- Spaces a slotted light switch off a wall, so that a turning disc runs in the middle of its slot.
- Wall: two M3 threads, 14 mm apart.
- Switch: foot 7 × 21 mm with two 3.2 mm holes, 14 apart. The slot is 5 mm wide and its middle is 6.5 mm above the foot.
- Disc: 1 mm thick, its middle 18.5 mm from the wall.
- A steel sector sweeps past, 12 mm inward of the line through the screws.
- Load: the switch's 3 g and its lead. 120 needed each year.

The height follows from the disc: 18.5 − 6.5 = 12 mm. The disc then has 2 mm of air on each side in the slot.

In plan the block is 10 × 22 mm, just larger than the switch's foot, so the foot is fully supported. Its flank lies 5 mm from the screw line, which leaves 7 mm to the sweeping sector.

Two 3.4 mm holes run straight through. The same pair of screws clamps switch and block to the wall, so the block needs no threads of its own. It is milled from 6061, with 2 mm corners, then tumbled and anodised. A solid block is heavier than two loose spacers, but it can't roll away while the fitter starts the screws.

The model, in FreeCAD:

```python
"""Switch block."""

import FreeCAD as App
import Part
from FreeCAD import Vector

CLEAR = {3: 3.4}
SWITCH_HOLES = 14
BLOCK = (10, 22, 12)
SIDES = (-1, 1)

w, l, h = BLOCK
block = Part.makeBox(w, l, h, Vector(-w / 2, -l / 2, -h))
corners = [e for e in block.Edges if abs(e.Vertexes[0].Z - e.Vertexes[1].Z) > h / 2]
block = block.makeFillet(2, corners)
holes = [
    Part.makeCylinder(CLEAR[3] / 2, h, Vector(0, s * SWITCH_HOLES / 2, -h))
    for s in SIDES
]
block = block.cut(holes)

result = block
Part.show(result)
```
